We need the conductor that brings 600 W at 13.56 MHz from a matching unit up to a wafer electrode.

Datum is the electrode's flat underside, z = 0. There the electrode has an M6 thread, 12 mm deep. Straight below it, the matching unit has a spring-contact socket for a 10 mm round: its mouth is at z = -398, its floor at z = -430. The way between is free and in air.

The electrode runs at up to 250 °C while the matching unit stays near 50 °C, so the length will change in service. The matching unit is fitted last, from below, and must plug on without tools. Thirty are needed each year.

At 13.56 MHz the current stays in the outer 0.02 mm or so, so the surface matters more than the core. I take copper rod and plate it with silver, which also makes a good face for the spring contacts.

The socket asks for 10 mm, and I keep that diameter over the whole length, save at a chamfer and two flats. The rod is 428 mm long to its shoulder, with a 9 mm M6 stud above, undercut so that the shoulder pulls up flat on the electrode.

The lower end stands 30 mm deep in the socket and 2 mm off its floor. At a mean rise of about 130 K the rod grows 428 x 17e-6 x 130 = 0.9 mm, which the sliding contact takes up.

The price is heat: about 15 W run down the copper into the matching unit.

The lower end has a chamfer of 1 mm at 45°, as a square edge would catch the socket's springs when the unit is pushed on. Two flats, 8 mm across, let a spanner pull the shoulder tight; a plain round could only be held by pliers, which would score the silver. The flats lie from 40 to 50 mm above the lower end, so they start 10 mm above the socket's mouth. Chamfer and flats are cut before the rod is plated.

The part in OpenSCAD (millimetres):

```openscad
// RF rod, stud up. z = 0 is its lower end; the electrode's underside is at z = RF_ROD_L.
// The Z_ heights below count from the floor and serve only to find that length.

$fn = 96;
eps = 0.01;

Z_TOP = 652;
PLINTH = 30;
Z_BLOCK = Z_TOP + PLINTH;
LEDGE = 20;
FLOOR_T = 20;
PEDESTAL_H = 212;
DISH_T = 14;
INSULATOR_T = 20;
Z_FLOOR = Z_BLOCK + LEDGE;
Z_PEDESTAL = Z_FLOOR + FLOOR_T;
Z_DISH = Z_PEDESTAL + PEDESTAL_H;
Z_INSULATOR = Z_DISH + DISH_T;
Z_BASE = Z_INSULATOR + INSULATOR_T;
Z_CAN = 560;
RELIEF = 2;  // DIN 76 undercut
RELIEF_D = 4.4;

RF_ROD_L = Z_BASE - Z_CAN + 20;
ROD_D = 10;
LEAD_IN = 1;  // chamfer at 45 degrees, spreads the socket's springs
FLATS = 8;  // across the spanner flats
FLATS_AT = [40, 50];  // the socket takes the lowest 30

// Cylinder from z0 to z1.
module disc(d, z0, z1) {
    translate([0, 0, z0])
        cylinder(d = d, h = z1 - z0);
}

// A threaded end, undercut at its shoulder.
module stud(d, shoulder, tip) {
    disc(RELIEF_D, shoulder - eps, shoulder + RELIEF + eps);
    disc(d, shoulder + RELIEF, tip);
}

// The round up to the shoulder, with its lead-in and spanner flats.
module shank() {
    r = ROD_D / 2;
    difference() {
        rotate_extrude()
            polygon([[0, 0], [r - LEAD_IN, 0], [r, LEAD_IN], [r, RF_ROD_L], [0, RF_ROD_L]]);
        for (s = [-1, 1])
            translate([s * (FLATS + ROD_D) / 2, 0, (FLATS_AT[0] + FLATS_AT[1]) / 2])
                cube([ROD_D, 2 * ROD_D, FLATS_AT[1] - FLATS_AT[0]], center = true);
    }
}

union() {
    shank();
    stud(6, RF_ROD_L, RF_ROD_L + 9);
}
```
